A rubber safety edge runs all round a robot, low down, and needs a stiff backing. Two of these parts, one turned half round, join at y 0 into a closed hoop.

Datum: the robot's centre and the underside of its base plate, 35 above the floor. The plate is 676 wide with straight sides. Its front is an arc of R656 reaching y −456, with corners of R36. The backing's outer face follows that edge.

The rubber is 15 high and 10 deep, self-adhesive, and lies from 6 to 21 below the plate. Its lead has a moulded 5 mm neck, which goes inward at x 75, at mid-height of the rubber. Above the rubber hangs the robot's plastic skirt. Its foot is 5 below the plate, and its outer face there stands 13 outside the plate's edge.

At the wheels the plate is cut away; the nearest fixings are at y ±215. The tyres' outer faces are at x 315. A shoe may push with 150 N. We build 600 of these a year.

A constant section that follows a curve calls for bent bar. I take 20 × 4 flat bar in S235, which rolls and bends the easy way and welds well. It is rolled to R656 at the front and bent to R36 at the corners, with a 12 mm flat between the two curves. The straight legs end at y 0, where the halves are welded together. The finished hoop is powder coated.

The bar fills the 20 mm below the plate. The rubber so sticks to steel over 14 of its 15 mm and hangs 1 mm lower, and a low obstacle touches the rubber before the steel.

Anything that rises more than 30 mm from the floor meets the skirt first, which stands 3 mm further out than the rubber, so the edge may not switch. Before the hoop is made, the rubber must be changed to one 20 deep. That stands 7 mm proud of the skirt, and must switch within those 7 mm. The bar can keep its section and its line, but past the wheels its own bending takes from those 7 mm.

The free stretch past the wheels is the test. Over 430 mm, taken as simply supported, 150 N bends the bar by 150 × 430³/(48 × 210,000 × 107) = 11 mm. Its inner face is 19 from the tyre, so it stays clear. The stress would be 302 MPa on simple supports, above the yield of S235, and 151 with built-in ends. The bar runs on past both fixings, so the truth lies between, and a push test must settle it.

The rubber goes back with the bar, by 3 mm with built-in ends and by 11 on simple supports, and it stands only 7 proud of the skirt. The push test must therefore also show that the edge switches before the shoe meets the skirt. If the bar fails in either, the hoop needs a further fixing before and behind each wheel, at y ±110, where the plate is whole again. Over 220 mm the bar bends 1.5 mm at most, at 155 MPa, and leaves the rubber 5.5 mm to switch in.

One 5.5 mm hole passes the lead's neck.

CAD program (build123d, mm):

```python
"""Bumper rail. Flat bar; two are welded into the hoop that backs the bumper, under the base plate's edge and across the wheel bays. Z 0 is the rubber's underside, 21 below the plate's underside"""

import math
from build123d import *

PLATE = 4
BOW_Y = 200
BASE_Z, BASE_W, BASE_R, BASE_CORNER, BASE_SWEEP = 35, 676, 656, 36, 28  # each bow sweeps that angle both ways; a short flat leads on to the corner
BASE_FLAT = (BASE_W / 2 - BASE_CORNER - (BASE_R - BASE_CORNER) * math.sin(math.radians(BASE_SWEEP))) / math.cos(math.radians(BASE_SWEEP))
BUMPER_Z = 14
BUMPER_H = 15
HOOP_H = 20
EDGE_LEAD_X = 75
EDGE_NECK_D = 5
EDGE_NECK_Y = -444


def base_edge(out=0):
    """The front half of the base plate's edge, or a line that far outside it, from the right wheel round to the left one."""
    with BuildLine() as edge:
        bow = JernArc((0, BOW_Y - BASE_R - out), (1, 0), BASE_R + out, BASE_SWEEP)
        flat = PolarLine(bow @ 1, BASE_FLAT, BASE_SWEEP)
        corner = JernArc(flat @ 1, flat % 1, BASE_CORNER + out, 90 - BASE_SWEEP)
        Line(corner @ 1, (BASE_W / 2 + out, 0))
        mirror(about=Plane.YZ)
    return Wire(edge.edges())


def base_band(inner, outer):
    """A strip along the front half of that edge, between two distances from it."""
    with BuildSketch() as band:
        for out, mode in ((outer, Mode.ADD), (inner, Mode.SUBTRACT)):
            with BuildLine():
                add(base_edge(out))
                Line((BASE_W / 2 + out, 0), (-BASE_W / 2 - out, 0))
            make_face(mode=mode)
    return band.sketch


def holes(points, d, plane=Plane.XY, depth=None):
    """Plain or tapped holes at points of a plane: right through, or depth deep below it."""
    with Locations(*(plane.location * Pos(*p) for p in points)):
        Hole(d / 2, depth)


EDGE_NECK = Plane((EDGE_LEAD_X, EDGE_NECK_Y, BUMPER_H / 2), (1, 0, 0), (0, 1, 0))

band = base_band(-PLATE, 0)
with BuildPart() as rail:
    extrude(Pos(0, 0, BASE_Z - HOOP_H - BUMPER_Z) * band, amount=HOOP_H, dir=(0, 0, 1))
    holes([(0, 0)], EDGE_NECK_D + 0.5, EDGE_NECK)

result = rail.part
```
